We need the front shell of a robot's head, 5 a year. Datum: the robot's middle on the floor, face towards −y.

- Inside, a metal brace with its front at y −40 carries the head on four M4 screws at x ±18, z 1,664 and 1,692.
- A display, 100 × 164 × 12, sits at z 1,681, with M3 threads at ±30, ±55 about its middle. A camera, 56 × 30 × 13, sits at z 1,576, with threads at ±20, 2 up. Both fronts lie at y −133 and both plug in from behind, the display at x −20, 0 and 20 at mid-height, the camera at its middle.
- A 3 mm visor covers them, 152 wide at the brow and 66 at the chin, z 1,548 to 1,790.
- The rear shell meets it at y 60, with M3 screws at x ±107, z 1,685 and x 0, z 1,784.
- Ear discs of 134 sit at x ±127, y 15, z 1,680.
- The neck turns ±60° and nods ±20° about y 10, z 1,515, in a round collar of radius 90.5. A strap 28 wide runs over each shoulder at x ±118; its top is an arc of radius 167 about y 0, z 1,335.

The nod drive can press the face with 50 N.

Pockets, bosses and a curved skin in one piece, five times a year, suit printed PA12, painted. The wall is 3 mm.

The load comes in at the brace, so a cross wall 10 mm thick spans the head in front of it and takes four M4 inserts. The 50 N spreads into both sides of the shell.

Display and camera drop into pockets from the front, with 0.3 mm of play all round, and are screwed from behind through a 4 mm floor. Windows in the floor let their plugs through. The visor lies in a 3 mm recess over both, so no screw shows on the face.

The shell runs down into a ball zone of radius 88 about the point where both neck axes cross. Its gap to the collar therefore stays 2.5 mm as the head pans and nods. The chin does not clear the shoulder straps everywhere: at 60° of pan and 20° down it would run some 15 mm into one. The neck's controller must hold the nod to 12° down wherever the pan is past 35°, which leaves about 5 mm.

Three bosses of 16 mm at the rear edge hold M3 inserts for the rear shell. Alone, each would meet the wall only over the last 4 mm or so before the seam, about 1 mm deep, and could break off as its insert is pressed in. So a web 8 mm wide joins each boss to the wall over its full 16 mm length. Flat seats on a 140 mm circle, which runs on into the rear shell, take the ear discs.

CAD program (CadQuery, mm):

```python
"""Head front."""

import math
import cadquery as cq

FAR = 2000                          # past the end of any piece
SIDES = (1, -1)                     # left, right
CLEAR = {2.2: 2.5, 2.5: 2.9, 2.9: 3.4, 3: 3.4, 3.5: 4, 4: 4.5, 5: 5.5, 6: 6.6, 8: 9}   # clearance holes
PLAY = 0.3                          # round a printed seat


def corners(a, b, about=(0, 0)):
    return [(about[0] + s * a, about[1] + t * b) for s in SIDES for t in SIDES]


def grown(size, by):
    return size[0] + 2 * by, size[1] + 2 * by


def mirrored(*spots):
    return [(s * a, b) for s in SIDES for a, b in spots]


def centred(rows):
    return [(r[0], -r[1], *r[1:]) for r in rows]


NICHE_FLOOR = 4
PLUG_ROOM = (26, 20)
NECK_Y = 10
NECK_Z = 1515
NECK_R = 88
HEAD_WALL, HEAD_SEAM_Y, FACE_Y = 3, 60, -136
HEAD = centred([(FACE_Y, 85, 1531, 1798, 3.6, 6, 1760, 40), (-100, 93, 1545, 1801, 3.6, 4.2, 1742, 32), (-50, 112, 1552, 1803, 3.8, 3, 1712, 14),
                (15, 123, 1550, 1802, 4.2, 2.6, 1685, 0), (150, 121, 1556, 1798, 3.6, 2.4, 1685, 0)])
EAR_D = 134
EAR_X = 127
EAR_AT = (15, 1680)
VISOR = [(76, 1781), (65, 1664), (33, 1548)]   # right edge, from the brow to the chin
VISOR_TOP = 1790
VISOR_T = 3
FACE_SCREEN = ((0, 1681), (100, 164), FACE_Y + VISOR_T, 12, mirrored((30, 55), (30, -55)), 3, (-20, 0, 20))
FACE_CAMERA = ((0, 1576), (56, 30), FACE_Y + VISOR_T, 13, mirrored((20, 2)), 3, (0,))
HEAD_BOSSES, HEAD_BRACE_Y, HEAD_MOUNT = [(107, 1685), (-107, 1685), (0, 1784)], -40, corners(18, 14, (0, 1678))
MIDDLE = [(0, 0)]


def rods(span, d, at=MIDDLE):
    """Round bars along Y over span, at spots given as x, z."""
    return cq.Workplane("XZ", origin=(0, span[0], 0)).pushPoints(at).circle(d / 2).extrude(span[0] - span[1])


def pads(span, size, at=MIDDLE, r=0):
    """Rectangular bars along Y over span, at spots given as x, z."""
    bars = cq.Workplane("XZ", origin=(0, span[0], 0)).pushPoints(at).rect(*size).extrude(span[0] - span[1])
    return bars.edges("|Y").fillet(r) if r else bars


def shifted(spots, by):
    return [(a + by[0], b + by[1]) for a, b in spots]


def section(x, y0, y1, z0, z1, above, below, mid, taper):
    """The outline across X at x: y0 to y1 wide at height mid, z0 to z1 high. Fullness 2 is an ellipse, 6 nearly square; the lower half narrows by taper."""
    y, half, edges = (y0 + y1) / 2, (y1 - y0) / 2, []
    for high, power, lean in ((z1 - mid, above, 0), (z0 - mid, below, taper)):
        turns = [k * math.pi / 400 for k in range(401)]
        rise = [math.sin(t) ** (2 / power) if 0 < k < 400 else 0 for k, t in enumerate(turns)]
        fine = [cq.Vector(x, y + (half - lean * r * r) * math.copysign(abs(math.cos(t)) ** (2 / power), math.cos(t)), mid + high * r)
                for t, r in zip(turns, rise)]
        run = [0]
        for a, b in zip(fine, fine[1:]):
            run.append(run[-1] + (b - a).Length)
        points = [fine[0]]
        for k in range(1, 14):
            s = run[-1] * k / 14
            i = sum(length <= s for length in run) - 1
            points.append(fine[i] + (fine[i + 1] - fine[i]) * ((s - run[i]) / (run[i + 1] - run[i])))
        points.append(fine[-1])
        ways = [cq.Vector(0, 0, way * high).normalized() * (run[-1] / 14) for way in (1, -1)]
        edges.append(cq.Edge.makeSpline(points, tangents=ways, parameters=list(range(15)), scale=False))
    return cq.Wire.assembleEdges(edges)


def rounded(row, depth, how):
    """Rows that close an end over depth: a "dome", or "flat" with an edge of that radius."""
    x, y0, y1, z0, z1, above, below, mid, taper = row
    y, rows = (y0 + y1) / 2, []
    for f in (0.15, 0.3, 0.45, 0.6, 0.72, 0.82, 0.9, 0.96, 0.99, 1):
        size = {"dome": f, "flat": 1}[how]
        edge = abs(depth) * (1 - f) * (how == "flat")
        rows.append((x + depth * (1 - math.sqrt(1 - f * f)), y + (y0 - y) * size + edge, y + (y1 - y) * size - edge,
                     mid + (z0 - mid) * size + edge, mid + (z1 - mid) * size - edge, above, below, mid, taper * size))
    return rows


def even(rows):
    """Rows at even steps, on curves that pass through the given ones and never overshoot them."""
    steps = [math.hypot(b[0] - a[0], max(abs(v - u) for u, v in zip(a[1:5], b[1:5]))) for a, b in zip(rows, rows[1:])]
    rates = [[(v - u) / h for u, v in zip(a, b)] for a, b, h in zip(rows, rows[1:], steps)]
    slopes = [rates[0], *([2 * p * q / (p + q) if p * q > 0 else 0 for p, q in zip(a, b)] for a, b in zip(rates, rates[1:])), rates[-1]]
    out, count = [], min(max(round(sum(steps) / 10), 16), 40)
    for i in range(count):
        s, k = i * sum(steps) / (count - 1), 0
        while k < len(steps) - 1 and s > steps[k]:
            s, k = s - steps[k], k + 1
        t, h = s / steps[k], steps[k]
        out.append([(1 + 2 * t) * (1 - t) ** 2 * a + t * (1 - t) ** 2 * h * p + t * t * (3 - 2 * t) * b + t * t * (t - 1) * h * q
                    for a, b, p, q in zip(rows[k], rows[k + 1], slopes[k], slopes[k + 1])])
    return out


def skin(rows, start, end, inset=0):
    """A smooth solid through rows, or the room that lies inset inside it. start and end are (depth, kind) of a rounded end."""
    rows = rounded(rows[0], *start) + rows[1:-1] + rounded(rows[-1], -end[0], end[1])[::-1]
    first, length = rows[0][0], rows[-1][0] - rows[0][0]

    def drawn_in(value, middle):
        return value - inset * (value - middle) / math.hypot(value - middle, inset)

    loft = cq.Solid.makeLoft([section(x + inset * (1 - 2 * (x - first) / length), drawn_in(y0, (y0 + y1) / 2), drawn_in(y1, (y0 + y1) / 2),
                                      drawn_in(z0, mid), drawn_in(z1, mid), above, below, mid, taper)
                              for x, y0, y1, z0, z1, above, below, mid, taper in even(rows)])
    return cq.Workplane(obj=loft).rotate((0, 0, 0), (0, 0, 1), 90)   # rows of y, x, z


def niche(unit):
    """A seat for a unit that goes in from the front and is screwed from behind."""
    middle, size, front, depth, screws, screw, sockets = unit
    floor = front + depth
    through = (floor - 1, floor + NICHE_FLOOR + 1)
    return (
        pads((front - 30, floor), grown(size, PLAY), [middle], 2)
        .union(rods(through, CLEAR[screw], shifted(screws, middle)))
        .union(pads(through, (sockets[-1] - sockets[0] + PLUG_ROOM[0], PLUG_ROOM[1]), [middle], 3))
    )


def niche_backing(unit):
    """A niche's walls, to take out of a cover's room."""
    middle, size, front, depth, *_ = unit
    return pads((front - 40, front + depth + NICHE_FLOOR), grown(size, NICHE_FLOOR), [middle], 4)


def neck(inset):
    """A ball zone that turns in the collar, and the flare above it."""
    r, zone = NECK_R - inset, math.radians(23)
    low, high = [(r * math.cos(zone), NECK_Z + s * r * math.sin(zone)) for s in (-1, 1)]
    return (
        cq.Workplane("XZ", origin=(0, NECK_Y, 0))
        .moveTo(*low)
        .threePointArc((r, NECK_Z), high)
        .lineTo(r, NECK_Z + 85)
        .lineTo(0, NECK_Z + 85)
        .lineTo(0, low[1] - inset)
        .lineTo(low[0] - 0.4 * inset, low[1] - inset)
        .close()
        .revolve(360, (0, 0, 0), (0, 1, 0))
    )


def visor_outline(play=0):
    brow, cheek, chin = [(x + play, z) for x, z in VISOR]
    chin = (chin[0], chin[1] - play)

    def flip(p):
        return -p[0], p[1]

    return (
        cq.Sketch()
        .arc(brow, cheek, chin)
        .segment(chin, flip(chin))
        .arc(flip(chin), flip(cheek), flip(brow))
        .arc(flip(brow), (0, VISOR_TOP + play), brow)
        .assemble()
        .vertices()
        .fillet(16)
    )


def head():
    form = dict(start=(6, "flat"), end=(120, "dome"))
    brace = sum(z for _, z in HEAD_MOUNT) / len(HEAD_MOUNT)
    (side, level), _, (_, top) = HEAD_BOSSES
    boss = (HEAD_SEAM_Y - 16, FAR)
    cavity = (
        skin(HEAD, inset=HEAD_WALL, **form)
        .union(neck(HEAD_WALL))
        .cut(pads((-FAR, FACE_Y + VISOR_T + HEAD_WALL), (2 * FAR, 2 * FAR)))
        .cut(niche_backing(FACE_SCREEN))
        .cut(niche_backing(FACE_CAMERA))
        .cut(pads((HEAD_BRACE_Y - 10, HEAD_BRACE_Y), (2 * FAR, 44), [(0, brace)]))
        .cut(rods(boss, 16, HEAD_BOSSES))
        # a web joins each boss to the wall, over its full length
        .cut(pads(boss, (24, 8), mirrored((side + 12, level))))
        .cut(pads(boss, (8, 24), [(0, top + 12)]))
    )
    ears = cq.Workplane("YZ").center(*EAR_AT).circle((EAR_D + 6) / 2).extrude(EAR_X, both=True)
    visor = cq.Workplane("XZ", origin=(0, FACE_Y - 1, 0)).placeSketch(visor_outline(PLAY)).extrude(-(VISOR_T + 1))
    return (
        skin(HEAD, **form)
        .union(neck(0))
        .union(ears)
        .cut(cavity)
        .cut(visor)
        .cut(niche(FACE_SCREEN))
        .cut(niche(FACE_CAMERA))
        .cut(rods((HEAD_BRACE_Y - 8, HEAD_BRACE_Y + 1), 5, HEAD_MOUNT))   # M4 inserts
    )


result = (
    head()
    .intersect(pads((-FAR, HEAD_SEAM_Y), (2 * FAR, 2 * FAR)))
    .cut(rods((HEAD_SEAM_Y - 8, FAR), 4, HEAD_BOSSES))   # M3 inserts
)
```
